The whole spindle of a hand coffee mill hangs on this nut. Turning it on the spindle raises or lowers the burr. It is turned by a notched steel disc fixed to it, and in use it rotates with the spindle.

Datum: underside of the disc.
- Disc: 1.9 mm thick, hexagon hole 7.7 mm across flats. It must be fixed for good at a bench press, without welding.
- Spindle: M6 × 1 thread, with a 5.95 mm plain shank below it.
- Below: a nylon washer, 12 mm outside and 6.4 mm inside, with its top at −8.1. The nut runs on it under 150 N.
- A locking tab passes down beside it, 9.8 mm from the axis. Stay inside a 9 mm radius.

Fingers reach it, and kitchen damp too. 50,000 a year.

Height comes first: the disc has to stand 8.1 mm above the washer, so the nut is a tall hub with the disc at its top. I head it cold from C10C steel, then pierce, tap and plate it.

Only 6 mm is threaded, up to the disc's top face. That is six turns, as long as the thread is wide. Below, the bore opens to 6.3 mm and clears the shank, which also shortens the tapping.

The hub is 9.5 mm across. On the washer's ring, 150 N spreads over 39 mm², or 3.9 MPa, which is low for nylon. An 11 mm collar stands near the top.

A hexagon 7.6 mm across flats carries the disc and takes the turning force. The disc rests on an 8.8 mm neck, and a lip 0.4 mm high is staked over it. The steel is soft enough for that.

The model, in OpenSCAD:

```openscad
// Adjusting nut.

$fn = 96;

THREAD_D = 6;
DISC_T = 1.9;
HUB_D = 9.5;
HUB_H = 8.1;
HUB_NECK = 8.8;
COLLAR_D = 11;
COLLAR_H = 1;
HUB_AF = 7.6;  // the disc sits on a hexagon, under a staked lip
HUB_LIP_H = 0.4;
NUT_THREAD = 6;  // both ends of the thread are relieved
NUT_RELIEF = 6.3;
HUB = [
    [HUB_D / 2, -HUB_H],
    [HUB_D / 2, -2 * COLLAR_H],
    [COLLAR_D / 2, -2 * COLLAR_H],
    [COLLAR_D / 2, -COLLAR_H],
    [HUB_NECK / 2, -COLLAR_H],
    [HUB_NECK / 2, 0]
];
lip_d = HUB_NECK;
lip_h = HUB_LIP_H;
eps = 0.01;

module hub() {
    rotate_extrude()
        polygon(concat([[0, -HUB_H]], HUB, [[0, 0]]));
}

module hexagon() {
    translate([0, 0, -eps])
        cylinder(d = HUB_AF / cos(30), h = DISC_T + 2 * eps, $fn = 6);
}

module lip() {
    translate([0, 0, DISC_T])
        cylinder(d = lip_d, h = lip_h);
}

module bore() {
    translate([0, 0, -HUB_H - eps])
        cylinder(d = THREAD_D, h = HUB_H + DISC_T + lip_h + 2 * eps);

    // relief below the thread
    translate([0, 0, -HUB_H - eps])
        cylinder(d = NUT_RELIEF, h = HUB_H + DISC_T - NUT_THREAD + eps);

    // relief inside the lip
    translate([0, 0, DISC_T])
        cylinder(d = NUT_RELIEF, h = lip_h + eps);
}

module nut() {
    difference() {
        union() {
            hub();
            hexagon();
            lip();
        }
        bore();
    }
}

nut();
```
